At a robot arm's wrist, a cover has to hold an angle sensor over the end of the hollow joint shaft and let a cable in from the side. Heights count from the housing's face, on the joint's axis. The housing has four M3 threads on a 50 mm circle. A magnet ring, 28 mm across, turns with the shaft and ends at height 5. The sensor is a ring 40 mm across and 3 thick with a 22 mm hole, fixed by two M2.5 screws 34 mm apart, and must face the magnet at 1 mm. The 4 mm cable comes through an M12 gland, 15 mm across flats with an 8 mm tail, and turns down into the shaft. Rain reaches it. 30 a year.

The sensor's place fixes the inside. A 42 mm recess has its ceiling at height 9, so the 3 mm sensor hangs down to 6 and clears the magnet by 1 mm. Two blind M2.5 threads in that ceiling hold it.

Above it the cap narrows to a closed chimney, 40 mm outside and 28 inside, where the cable turns from the gland into the shaft. The gland's axis lies at height 23.5. Its seat, 17.5 mm across, then starts just above the 14 mm high screw flange and ends just below the top at 33. The seat is a flat cut 2 mm into the chimney, so the gland's seal sits square; 4 mm of wall is left there for the thread.

Everything but the holes and the flat is round, so the cap is turned from 6061-T6. The M3 heads are sunk 2.5 mm into the flange. The flange has no gasket, so it is bedded in liquid sealant on the housing's face to keep the rain out.

The model, in CadQuery:

```python
"""Wrist encoder cap."""

import cadquery as cq

LEAD_IN = 0.5
PITCH = {2.5: 0.45, 3: 0.5, 4: 0.7, 5: 0.8, 6: 1, 8: 1.25, 10: 1.5, 12: 1.5, 16: 1.5, 20: 1, 22: 1.5, 35: 1.5, 36: 1.5}
CORE = {2.5: 2.05, 3: 2.5, 4: 3.3, 5: 4.2, 6: 5, 8: 6.8, 10: 8.5, 12: 10.5, 16: 14.5, 35: 33.5, 36: 34.5}
CLEAR = {2.5: 2.9, 3: 3.4, 4: 4.5, 5: 5.5, 6: 6.6, 8: 9, 12: 12.2}
GLAND_TAIL = 8
ENCODER_SCREWS = [(17, 0), (-17, 0)]
CAP_CIRCLE = 50
ENCODER_CAP_H = 14
HUB_GLAND = (-18, 23.5)


def tap(places, d, depth):
    """A blind thread, with its core hole two pitches deeper."""
    thread = places.circle(d / 2).extrude(depth)
    core = places.circle(CORE[d] / 2).extrude(depth + 2 * PITCH[d])
    return thread.union(core)


def encoder_cap(screws, top, room):
    (top_d, top_z), (room_d, room_z) = top, room
    section = [
        (59 / 2 - LEAD_IN, 0),
        (59 / 2, LEAD_IN),
        (59 / 2, ENCODER_CAP_H - LEAD_IN),
        (59 / 2 - LEAD_IN, ENCODER_CAP_H),
        (top_d / 2, ENCODER_CAP_H),
        (top_d / 2, top_z - LEAD_IN),
        (top_d / 2 - LEAD_IN, top_z),
        (0, top_z),
        (0, room_z),
        (room_d / 2, room_z),
        (room_d / 2, 9 + LEAD_IN),
        (room_d / 2 + LEAD_IN, 9),
        (42 / 2, 9),
        (42 / 2, LEAD_IN),
        (42 / 2 + LEAD_IN, 0),
    ]
    return (
        cq.Workplane("XZ")
        .polyline(section)
        .close()
        .revolve(360, (0, 0, 0), (0, 1, 0))
        .copyWorkplane(cq.Workplane("XY", origin=(0, 0, ENCODER_CAP_H)))
        .polarArray(CAP_CIRCLE / 2, 22.5, 360, screws)
        .cboreHole(CLEAR[3], 6.2, 2.5, depth=ENCODER_CAP_H)
    )


x, z = HUB_GLAND
screw_holes = tap(cq.Workplane("XY", origin=(0, 0, 9)).pushPoints(ENCODER_SCREWS), 2.5, 4)
gland_hole = cq.Workplane("YZ", origin=(x, 0, z)).circle(12 / 2).extrude(GLAND_TAIL)
gland_seat = cq.Workplane("YZ", origin=(x, 0, z)).circle(17.5 / 2).extrude(-3)

result = (
    encoder_cap(4, (40, z + 9.5), (28, z + 7))
    .cut(screw_holes)
    .cut(gland_hole)
    .cut(gland_seat)
)
```
